- Joins a swivel castor to the tail of a rocking wheel arm on an indoor robot.
- Datum: the castor's swivel axis, x = y = 0.
- Below: the castor's 60 × 60 plate, with four holes for M5 on a 48 mm square. Its screws come from below and stand 5.5 out of the plate.
- Above: the arm's flat underside, 20 wide and centred on x = 15. Two M6 screws come down through it at y = ±12 and stand 5.5 out.
- The arm's underside lies 6 above the castor's plate.
- Load: 400 N upward from the wheel, which trails up to 23 off the axis in any direction.
- Everything rocks 4° each way in a floor opening of 64 (x) by 76 (y), centred on the datum. The pivot runs along x, 114 from the datum in y and 64 above the arm's underside.
- Quantity: 60 a year.

Two screw patterns have to meet within 6 mm of height, with no room for nuts. A single 6 mm plate fills that height and takes threads from both sides: four M5 and two M6, each with 5.5 mm of engagement and no screw end standing out.

Mild steel suits such short threads. The outline is laser-cut, the holes are tapped and the plate is painted.

The worst bending is at the arm's inner edge, 5 mm from the swivel axis, with the wheel trailing 23 mm the other way: 400 N × 28 mm = 11.2 N m. On a section 60 × 6 (360 mm³) that is 31 MPa.

The outline matches the castor's 60 × 60 plate, with 5 mm corners. That leaves 2 mm a side across the opening and 8 mm along it for the rocking.

The part in build123d (millimetres):

```python
"""Castor seat."""

from functools import cache
from build123d import *

DOWN = (Align.CENTER, Align.CENTER, Align.MAX)


def frame(origin, z, x=None):
    """A place with its z along a direction."""
    z = Vector(z).normalized()
    return Location(Plane(origin, x or ((1, 0, 0) if abs(z.X) < 0.9 else (0, 1, 0)), z))


def pegs(place, points, d, depth, mode=Mode.ADD):
    """Cylinders that run down from a place's face."""
    with Locations(place):
        with Locations(*points):
            Cylinder(d / 2, depth, align=DOWN, mode=mode)


def drilled(place, points, d, depth):
    pegs(place, points, d, depth, Mode.SUBTRACT)


def on_z(z, way=1):
    """A level face; points on it are (x, y) when it looks up and (x, -y) when down."""
    return frame((0, 0, z), (0, 0, way), (1, 0, 0))


def grid(a, b):
    return [(u * a / 2, v * b / 2) for u in (-1, 1) for v in (-1, 1)]


CHASSIS_T = 6
CASTOR_PLATE = 60
CASTOR_HOLES = 48
REAR_CASTOR = (155, 264)
ARM_X = 160
ARM_T = 20
SEAT_SCREWS = [(ARM_X + ARM_T / 2 - REAR_CASTOR[0], v) for v in (-12, 12)]


@cache
def make_castor_seat():
    """Carries a rear castor under the swing arm's tail."""
    with BuildPart() as seat:
        with BuildSketch():
            RectangleRounded(CASTOR_PLATE, CASTOR_PLATE, 5)
        extrude(amount=CHASSIS_T)
        drilled(on_z(CHASSIS_T), grid(CASTOR_HOLES, CASTOR_HOLES), 5, CHASSIS_T)
        drilled(on_z(CHASSIS_T), SEAT_SCREWS, 6, CHASSIS_T)
    return seat.part


result = make_castor_seat()
```
